Electronics floor of a round robot; about 5 kg hangs from it or stands on it. Datum: robot centre, X forward; underside at Z = 0.
- Posts, 16 mm hexagons with M6 studs, clamp it from both sides and carry 590 N of payload: X25/-75, Y±60.
- Side posts, 40 mm wide, centred X-28: inner faces Y±218, M4 screw at Z16.
- Below, battery box, M4: X0/-50, Y±60. The battery slides beneath.
- Above, M4: computer X-193/-103, Y±81; switchgear X-112, Y-155/-119; X-36 and X28, Y-159/-115; X-62, Y-115/-89; X-36 and X58, Y-200/-172; socket bracket (59.6,198.1), (68.6,182.5).
- Boards on 10 mm M3 standoffs: X-100/-40/20, Y100/180; X42/86, Y±31. Inertial sensor on M4 standoffs: X0, Y±23.
- Cable grommets, 22 mm: (-168,-137), (-148,-102), (-135,122), (50,±80).
- Room: radius 244; front limit X105.
- 1,000 yearly.

One flat sheet can carry everything, so I laser-cut it from 2 mm 5052 and bend only two tabs. The outline is a 238 mm radius, cut off at X = 96 in front and at Y = ±210, inside the room given.

At X = -28 the sheet runs out to the side posts and turns up in tabs 40 mm wide and 25 mm high. Bolted there, they steady the shelf's wide sides.

The posts clamp the sheet round 6.6 mm holes, so the payload only squeezes it: 590/4 = 148 N on 187 mm2 is 0.8 MPa.

Units on top screw into M4 clinch nuts pressed in from below, in 5.4 mm holes, so a fitter works from above without holding nuts. The battery box hangs on screws through 4.5 mm holes. The boards' standoffs are pressed in too. The inertial sensor's two sit in 7.1 mm holes and end flush underneath, where the battery slides.

CAD program (FreeCAD, mm):

```python
"""Shelf."""

import math
import FreeCAD as App
import Part
from FreeCAD import Vector

SIDES = (1, -1)  # left, right
CLEAR = {3: 3.4, 4: 4.5, 5: 5.5, 6: 6.6}  # ISO 273 medium
CLINCH_HOLE = {4: 5.4, 5: 6.4}
STANDOFF_HOLE = {3: 4.2, 4: 7.1}
BODY_R = 250
SLOT_Z = 240
VEE_X = 174
VEE_ANGLE = 30
COVER_Y = 199
POSTS = [(x, s * 60) for x in (25, -75) for s in SIDES]
SIDE_POST_X = -28
SIDE_POST_Y = 228
PLATE_Z = 51
PLATE_T = 4
FLOOR_Z = PLATE_Z + PLATE_T
POST_L = 125
SIDE_POST = (40, 20)
SHELF_R, SHELF_T, SHELF_NOSE, SHELF_W, SHELF_SCREW_Z = 238, 2, 96, 420, 196
SHELF_Z = FLOOR_Z + POST_L
GROMMETS, GROMMET_D = {"plus": (-168, -137), "minus": (-148, -102), "dock": (-135, 122), "left brake": (50, 80), "right brake": (50, -80)}, 22
BATTERY_X = -20
EAR_X = -5
EAR_HOLES = (50, 120)
COMPUTER_X = -148
COMPUTER_HOLES = (90, 162)
IMU_HOLES = 46
POWER_Y = GROMMETS["plus"][1]
MINUS_Y = GROMMETS["minus"][1]
RESISTOR_Y = -186
RELAY, BYPASS_X = (32, 32, 38), -36  # of the two drive relays in series, the rear one bypasses the precharge resistor
SWITCHGEAR = {"fuse": ((-112, POWER_Y), (60, 24, 24)), "bypass": ((BYPASS_X, POWER_Y), RELAY), "relay": ((28, POWER_Y), RELAY), "minus": ((-62, MINUS_Y), (40, 14, 24)),
              "precharge": ((BYPASS_X, RESISTOR_Y), (RELAY[0], 16, 16)), "resistor": ((58, RESISTOR_Y), (50, 16, 16))}
POWER_BOARD_AT = (-40, 140)
POWER_BOARD_HOLES = [(x, s * 40) for x in (-60, 0, 60) for s in SIDES]
SENSOR_BOARD_AT = (64, 0)
SENSOR_BOARD_HOLES = [(k * 22, s * 31) for k in SIDES for s in SIDES]
SERVICE_BACK = 14
SERVICE_SHIFT = -10
SERVICE_HOLES = 18


def grid(pitch, x=0, y=0):
    """The four corners of a hole pattern about (x, y)."""
    return [(x + k * pitch[0] / 2, y + s * pitch[1] / 2) for k in SIDES for s in SIDES]


def vee_face(y):
    """The upright shell wall at y that the socket bracket stands behind, turned 30 degrees in plan; Z points out of the shell."""
    turn = math.radians(VEE_ANGLE if y > 0 else -VEE_ANGLE)
    x_dir = Vector(-math.sin(turn), math.cos(turn), 0)
    z_dir = Vector(math.cos(turn), math.sin(turn), 0)
    return App.Placement(Vector(VEE_X - y * math.tan(turn), y, SLOT_Z), App.Rotation(x_dir, z_dir.cross(x_dir), z_dir, "ZXY"))


def block(xs, ys, zs):
    return Part.makeBox(xs[1] - xs[0], ys[1] - ys[0], zs[1] - zs[0], Vector(xs[0], ys[0], zs[0]))


def bent_section(width, tab, top, t):
    """Sheet t thick, turned up at both ends, bent at an inside radius of t."""
    xs = (SIDE_POST_X - width / 2, SIDE_POST_X + width / 2)
    sheet = block(xs, (-tab, tab), (0, top)).cut(block(xs, (t - tab, tab - t), (t, top)))
    for z, radius in ((t, t), (0, 2 * t)):
        bends = [e for e in sheet.Edges if e.BoundBox.XLength > width / 2 and abs(e.CenterOfMass.z - z) < 0.01]
        sheet = sheet.makeFillet(radius, bends)
    return sheet


def pierce(d, points):
    """Cutters for holes right through the shelf."""
    return [Part.makeCylinder(d / 2, 2 * BODY_R, Vector(x, y, -BODY_R)) for x, y in points]


BOX_SCREWS = grid(EAR_HOLES, BATTERY_X + EAR_X)
IMU_SCREWS = [(0, s * IMU_HOLES / 2) for s in SIDES]


def ear_holes(size):
    return [(0, s * (size[1] / 2 + 6)) for s in SIDES]


SERVICE_PLACE = vee_face(COVER_Y) * App.Placement(Vector(SERVICE_SHIFT, 0, -SERVICE_BACK), App.Rotation())
SERVICE_FEET = [(k * SERVICE_HOLES / 2, 14) for k in SIDES]
SHELF_NUTS = (grid(COMPUTER_HOLES, COMPUTER_X) + [(x + u, y + v) for (x, y), size in SWITCHGEAR.values() for u, v in ear_holes(size)]
              + [tuple(SERVICE_PLACE.multVec(Vector(u, 0, w)))[:2] for u, w in SERVICE_FEET])
BOARD_SCREWS = [(x + u, y + v) for (x, y), holes in ((POWER_BOARD_AT, POWER_BOARD_HOLES), (SENSOR_BOARD_AT, SENSOR_BOARD_HOLES)) for u, v in holes]

tab, top = SIDE_POST_Y - SIDE_POST[1] / 2, SHELF_SCREW_Z - SHELF_Z + 9
shelf = Part.makeCylinder(SHELF_R, SHELF_T)
shelf = shelf.common(block((-BODY_R, SHELF_NOSE), (-SHELF_W / 2, SHELF_W / 2), (0, SHELF_T)))
shelf = shelf.fuse(bent_section(SIDE_POST[0], tab, top, SHELF_T)).removeSplitter()

holes = [Part.makeCylinder(CLINCH_HOLE[4] / 2, 2 * BODY_R, Vector(SIDE_POST_X, -BODY_R, SHELF_SCREW_Z - SHELF_Z), Vector(0, 1, 0))]
holes += pierce(CLEAR[6], POSTS)
holes += pierce(GROMMET_D, GROMMETS.values())
holes += pierce(CLINCH_HOLE[4], SHELF_NUTS)
holes += pierce(CLEAR[4], BOX_SCREWS)
holes += pierce(STANDOFF_HOLE[3], BOARD_SCREWS)
holes += pierce(STANDOFF_HOLE[4], IMU_SCREWS)  # flush underneath, where the battery slides

result = shelf.cut(holes)
Part.show(result)
```
